- Takes a motorcycle wheel's turning from a drive plate and steps it up to a speedometer pinion, 3.03 to 3.18 times.
- Runs on a fixed 24.95 mm steel journal between two thrust washers. Datum: the wheel-side washer's face; the other face is at 11.89 mm. About 0.15 mm of float is wanted at each.
- Pinion: 12 teeth, normal module 0.6, 20 degrees, right-hand helix of 45 degrees, shift −0.75, tips 10.2 mm. Its axis is square to the journal, 20.79 mm away, at 9.49 mm.
- Drive plate: 1.52 mm thick, upper face at 1.75 mm; its hole is 28.65 mm round with flats 27.15 mm apart.
- Lip seal for a 30 mm shaft, from 2.19 to 4.69 mm, pushed on after the gear is in. A second lip rubs in the bore at 4.5 mm.
- Housing bore 34.5 mm.
- 1.2 N m peak, 740 rpm, in grease. 40,000 a year.

With 12 teeth on the pinion, 36 here would give 3.00, too slow. 37 give 3.083. At 45 degrees their pitch diameter is 31.40 mm, which with the pinion's 10.18 mm makes the 20.79 mm centres.

The teeth are shifted out by 0.75 module. That complements the pinion and puts the root at 30.8 mm, so the hob runs out above the 30 mm seal track. The toothed rim is 6 mm wide and spans the height of the pinion's axis, where the contact lies.

The wheel end is 28.5 mm across with two flats at 27 mm, 1.6 mm long, so the 1.52 mm plate is not pinched. A cone from 29.3 to 30 mm then opens the lip seal as it goes on.

I turn it from 16MnCr5 tube, mill the flats, hob it and case-harden it. The bore and the seal track are ground, and both lips' tracks stay bare when the rest is phosphated.

The model, in FreeCAD:

```python
"""Ring gear. z = 0 is its wheel end, 0.15 mm above the brief's datum, and z points away from the wheel.

SPACER, CEILING_Z, GROOVE_TOP and GEAR_Z are heights from the journal's wheel end, 13.41 mm below that datum.
"""

from math import acos, atan, cos, pi, radians, sin, tan
import FreeCAD as App
import Part
from FreeCAD import Vector

MODULE, PRESSURE_ANGLE, BACKLASH = 0.6, 20, 0.05
GEAR_TEETH, GEAR_HELIX, GEAR_SHIFT, GEAR_WIDTH = 37, 45, 0.75, 6
GEAR_PITCH_D = MODULE * GEAR_TEETH / cos(radians(GEAR_HELIX))
GEAR_D = GEAR_PITCH_D + 2 * MODULE * (1 + GEAR_SHIFT)
GEAR_LEAD = pi * GEAR_PITCH_D / tan(radians(GEAR_HELIX))
EDGE = 0.3
FLOAT = 0.15
SPACER = 11.71
CEILING_Z = 25.8
JOURNAL_D = 25
HUB_D = 30
KEY_D = 28.5
KEY_FLATS = 27
KEY_LENGTH = 1.6
TOOTH_CHAMFER = 0.3
HUB_NOSE, HUB_LEAD_IN = 29.3, 1  # a cone for the lip of the seal
WASHER_T = 0.5
RING_T = 1.2
GROOVE_TOP = SPACER + RING_T
GEAR_Z = GROOVE_TOP + WASHER_T + FLOAT
GEAR_LENGTH = CEILING_Z - WASHER_T - FLOAT - GEAR_Z
Z_AXIS = Vector(0, 0, 1)


def spline(points):
    curve = Part.BSplineCurve()
    curve.interpolate(points)
    return curve.toShape()


def tooth_gap(teeth, helix, shift, width, lead):
    """One helical gap between involute flanks, running out at both ends; at z = 0 a tooth stands on the x axis."""
    pitch_r = MODULE * teeth / cos(radians(helix)) / 2
    pressure = atan(tan(radians(PRESSURE_ANGLE)) / cos(radians(helix)))
    base_r, root_r, out_r = pitch_r * cos(pressure), pitch_r + MODULE * (shift - 1.25), pitch_r + MODULE * (shift + 1.1)
    half = (pi / 2 - 2 * shift * tan(radians(PRESSURE_ANGLE)) + BACKLASH / MODULE) / teeth - (tan(pressure) - pressure)

    def polar(r, angle):
        return Vector(r * cos(angle), r * sin(angle), 0)

    def flank(r, side):
        roll = acos(min(base_r / r, 1))
        return polar(r, pi / teeth + side * (half + tan(roll) - roll))

    radii = [root_r + (out_r - root_r) * k / 6 for k in range(7)]
    left, right = ([flank(r, side) for r in radii] for side in (1, -1))
    run = width + 2 * EDGE
    tip = polar(out_r + MODULE, pi / teeth)
    profile = Part.Wire([
        spline(left),
        Part.LineSegment(left[-1], tip).toShape(),
        Part.LineSegment(tip, right[-1]).toShape(),
        spline(right[::-1]),
        Part.Arc(right[0], polar(root_r, pi / teeth), left[0]).toShape(),
    ])
    spine = Part.Wire([Part.LineSegment(Vector(0, 0, 0), Vector(0, 0, run)).toShape()])
    sweep = Part.BRepOffsetAPI.MakePipeShell(spine)
    sweep.setAuxiliarySpine(Part.makeHelix(lead, run, 1), True, 0)
    sweep.add(profile)
    sweep.build()
    sweep.makeSolid()
    return sweep.shape().translated(Vector(0, 0, -EDGE)).rotated(Vector(0, 0, 0), Z_AXIS, -360 * EDGE / lead)


teeth_z = GEAR_LENGTH - GEAR_WIDTH
outline = [
    Vector(x, 0, z)
    for x, z in [
        (JOURNAL_D / 2 + EDGE, 0),
        (KEY_D / 2, 0),
        (KEY_D / 2, KEY_LENGTH),
        (HUB_NOSE / 2, KEY_LENGTH),
        (HUB_D / 2, KEY_LENGTH + HUB_LEAD_IN),
        (HUB_D / 2, teeth_z),
        (GEAR_D / 2 - TOOTH_CHAMFER, teeth_z),
        (GEAR_D / 2, teeth_z + TOOTH_CHAMFER),
        (GEAR_D / 2, GEAR_LENGTH - TOOTH_CHAMFER),
        (GEAR_D / 2 - TOOTH_CHAMFER, GEAR_LENGTH),
        (JOURNAL_D / 2 + EDGE, GEAR_LENGTH),
        (JOURNAL_D / 2, GEAR_LENGTH - EDGE),
        (JOURNAL_D / 2, EDGE),
    ]
]
gear = Part.Face(Part.makePolygon(outline + outline[:1])).revolve(Vector(0, 0, 0), Z_AXIS, 360)
flats = [
    Part.makeBox(HUB_D, HUB_D, KEY_LENGTH, Vector(x, -HUB_D / 2, 0))
    for x in (-KEY_FLATS / 2 - HUB_D, KEY_FLATS / 2)
]
gap = tooth_gap(GEAR_TEETH, GEAR_HELIX, GEAR_SHIFT, GEAR_WIDTH, GEAR_LEAD).translated(Vector(0, 0, teeth_z))
gaps = [gap.rotated(Vector(0, 0, 0), Z_AXIS, 360 * k / GEAR_TEETH) for k in range(GEAR_TEETH)]

result = gear.cut(flats).removeSplitter().cut(gaps)
Part.show(result)
```
